- First reduction after a small servo motor, 5.44:1. The wheel turns at up to 3,300 rpm.
- Datum: the wheel's axis, at the deck below it.
- Motor pinion: brass, 9 teeth, module 0.3, 20°, shift +0.5, axis 8.7 mm away, teeth from 0.1 mm below the deck to 1.9 mm above.
- It is fixed to a steel pinion that enters from above with a spigot Ø2.73 mm, 1 mm long, ending 0.3 mm above the deck.
- Under the wheel, on its axis, a fixed brass bush Ø5 mm stands 0.25 mm above the deck and carries the wheel's underside.
- Another wheel turns 1.6 mm above the deck. A fixed post, Ø6 mm, stands 10.8 mm from the axis.
- Motor stall puts 46 mN·m on it.
- Light grease, -20 to +60 °C; 150,000 pieces a year.

At this end of the train speed is high and force is low: 46 mN·m at a radius of 7.35 mm is 6.3 N on the teeth. The negative shift and the backlash leave a tooth 0.51 mm thick at the root; with all the force near its tip, 0.51 mm higher, that is about 75 MPa over a 1 mm face, so free-cutting brass C360 is enough and needs no hardening. The disc is turned and reamed from bar, then hobbed.

The ratio gives 49 teeth. A shift of -0.5 mirrors the pinion's, which keeps the centres at 8.7 mm. The tip circle of 15 mm passes the post with 0.3 mm to spare.

A thickness of 1 mm leaves 0.3 mm above the deck, 0.05 mm above the bush and 0.3 mm below the next wheel. The bore is 2.7 mm, a 0.03 mm press fit on the spigot, with a 0.3 mm lead-in on top where the spigot enters.

The part in CadQuery (millimetres):

```python
"""First wheel, on its own axis. Its underside is on z = 0, which lies 0.3 mm above the deck."""

import math
import cadquery as cq

LEAD_IN = 0.3


class Gear:
    def __init__(self, module, teeth, shift, tip_d, width, thinning, pressure_angle=20):
        self.module = module
        self.teeth = teeth
        self.shift = shift
        self.tip_d = tip_d
        self.width = width
        self.thinning = thinning  # off the teeth; that of two gears together is the backlash of their mesh
        self.pressure_angle = pressure_angle

    @property
    def pitch_r(self):
        return self.module * self.teeth / 2

    @property
    def shifted_r(self):
        return self.pitch_r + self.module * self.shift

    @property
    def root_r(self):
        return self.shifted_r - 1.25 * self.module


WHEEL_1 = Gear(0.3, 49, -0.5, 15, 1, 0.04)
WHEEL_BORE_1 = 2.7


def polar(r, angle):
    return r * math.cos(angle), r * math.sin(angle)


def gear_outline(gear):
    """Involute teeth with round roots, the first of them on +x."""
    alpha = math.radians(gear.pressure_angle)
    base_r, tip_r = gear.pitch_r * math.cos(alpha), gear.tip_d / 2
    thickness = gear.module * (math.pi / 2 + 2 * gear.shift * math.tan(alpha)) - gear.thinning
    start_r = max(base_r, gear.root_r + 0.4 * gear.module)

    def flank(r, side, turn):
        roll = math.acos(min(base_r / r, 1))
        half = thickness / (2 * gear.pitch_r) + math.tan(alpha) - alpha - math.tan(roll) + roll
        return polar(r, turn + side * half)

    radii = [start_r + (tip_r - start_r) * part for part in (0, 0.1, 0.3, 0.6, 1)]
    step = 2 * math.pi / gear.teeth
    outline = cq.Workplane("XY").moveTo(*flank(start_r, -1, 0))
    for tooth in range(gear.teeth):
        turn = tooth * step
        outline = (
            outline
            .spline([flank(r, -1, turn) for r in radii[1:]], includeCurrent=True)
            .threePointArc(polar(tip_r, turn), flank(tip_r, 1, turn))
            .spline([flank(r, 1, turn) for r in radii[-2::-1]], includeCurrent=True)
            .threePointArc(polar(gear.root_r, turn + step / 2), flank(start_r, -1, turn + step))
        )
    return outline.close()


gear = WHEEL_1
bore_d = WHEEL_BORE_1
lead_in = LEAD_IN

result = (
    gear_outline(gear)
    .extrude(gear.width)
    .faces(">Z")
    .workplane(origin=(0, 0, 0))
    .cskHole(bore_d, bore_d + 2 * lead_in, 90)
)
```
